A small optical sensor watches whether screws are queuing on the rail of a feeding machine, and needs a holder on the outer face of the hopper's front wall. Its axis lies level and square to the rail, 1.5 mm above the rail's top and 14 mm in front of the wall; its tip looks at the heads from 6.5 mm left of the rail's middle plane, and its M4 barrel reaches from 14.5 to 27.5 mm left, where the lead comes out. A gate plate on the same wall takes up the first 16 mm left of the middle, while further left the wall is free; the sensor weighs 1.2 g, its distance to the heads must be adjustable, the air is dry, and we build 1,200 machines a year with one holder in each.

The sensor stands parallel to the wall, so a simple angle holds it: one leg on the wall and one square to it, across the sensor's barrel. That takes one bend in 1.5 mm stainless 304, laser-cut and tumbled, with no coating needed.

The upright leg lies 20 to 21.5 mm left of the rail's middle, about halfway along the barrel. A 4.2 mm hole passes the M4 thread, and a nut on each face clamps it, so the tip can be moved nearer to the heads or further away.

The foot turns away from the rail, because the gate plate begins only 4 mm to the other side. It is 22 mm long and has two 3.4 mm holes, 8 mm apart; with two screws the bracket can't turn and lower the beam.

Both legs are 14 mm high, which gives the 7 mm nuts a full seat. The load is a few grams, so strength decides nothing here.

CAD program (build123d, mm):

```python
"""Sensor bracket.

The origin lies on the sensor's axis, in the upright leg's face toward the rail; x points to the rail, y to the wall and z up.
QUEUE_AT (this origin) and QUEUE_SCREWS (x and z of the foot's screws) count from the rail's middle plane, the hopper's middle and the deck that the hopper stands on.
"""

from build123d import *

CLEAR = {1.6: 1.8, 2: 2.4, 2.5: 2.9, 3: 3.4, 4: 4.5}  # clearance holes
SHEET = 1.5
RAIL_TOP = 103.5  # above the deck
HOPPER_L = 100
WALL_OUT = HOPPER_L / 2 + SHEET
QUEUE_AT, QUEUE_SCREWS = (-20, -WALL_OUT - 14, RAIL_TOP + 1.5), [(-29, RAIL_TOP + 1.5), (-37, RAIL_TOP + 1.5)]
X = Vector(1, 0, 0)
Y = Vector(0, 1, 0)
Z = Vector(0, 0, 1)
CUT = Mode.SUBTRACT
UP = (Align.CENTER, Align.CENTER, Align.MIN)


def facing(at, way, x_dir=None):
    """The place at a point whose z runs along way."""
    return Location(Plane(origin=at, x_dir=x_dir, z_dir=way))


def across(axis, at=0):
    """The sketch plane across an axis: (y, z) for x, (x, z) for y, (x, y) for z."""
    return {"x": Plane.YZ.offset(at), "y": Plane.XZ.offset(-at), "z": Plane.XY.offset(at)}[axis]


def pull(sketch, axis, span, mode=Mode.ADD):
    extrude(sketch.sketch, amount=span[1] - span[0], dir={"x": X, "y": Y, "z": Z}[axis], mode=mode)


def cornered(corners):
    """Draws an outline of corners (u, v) or (u, v, radius)."""
    Polygon(*[c[:2] for c in corners], align=None)
    for u, v, radius in (c for c in corners if len(c) == 3):
        fillet(vertices().sort_by_distance((u, v, 0))[0], radius)


def prism(axis, span, corners, mode=Mode.ADD):
    """An outline of corners, along an axis."""
    with BuildSketch(across(axis, span[0])) as outline:
        cornered(corners)
    pull(outline, axis, span, mode)


def folded(axis, span, line, t, bend=None):
    """Bent sheet along an axis: line is one of its faces, and the metal lies to its left."""
    bend = bend or t
    points = [Vector(*p) for p in line]
    ways = [(b - a).normalized() for a, b in zip(points, points[1:])]
    lefts = [Vector(-w.Y, w.X) for w in ways]
    near, far = [line[0]], [tuple(points[0] + lefts[0] * t)[:2]]
    for point, a, b in zip(points[1:], lefts, lefts[1:]):
        inward = a.cross(b).Z > 0
        other = point + (a + b) * (t / (1 + a.dot(b)))
        near.append((point.X, point.Y, bend + t * inward))
        far.append((other.X, other.Y, bend + t * (not inward)))
    prism(axis, span, [*near, line[-1], tuple(points[-1] + lefts[-1] * t)[:2], *far[::-1]])


def rods(points, way, d, length, mode=Mode.ADD):
    with Locations(*[facing(p, way) for p in points]):
        Cylinder(d / 2, length, align=UP, mode=mode)


def drill(points, way, d, depth):
    rods(points, way, d, depth, CUT)


def about(middle, size):
    return middle - size / 2, middle + size / 2


with BuildPart() as bracket:
    reach = -WALL_OUT - QUEUE_AT[1]
    folded("z", about(0, 14), [(0, -7), (0, reach), (-22, reach)], SHEET)
    drill([(0, 0, 0)], -X, 4.2, SHEET)
    drill([(x - QUEUE_AT[0], reach, 0) for x, _ in QUEUE_SCREWS], -Y, CLEAR[3], SHEET)

result = bracket.part
```
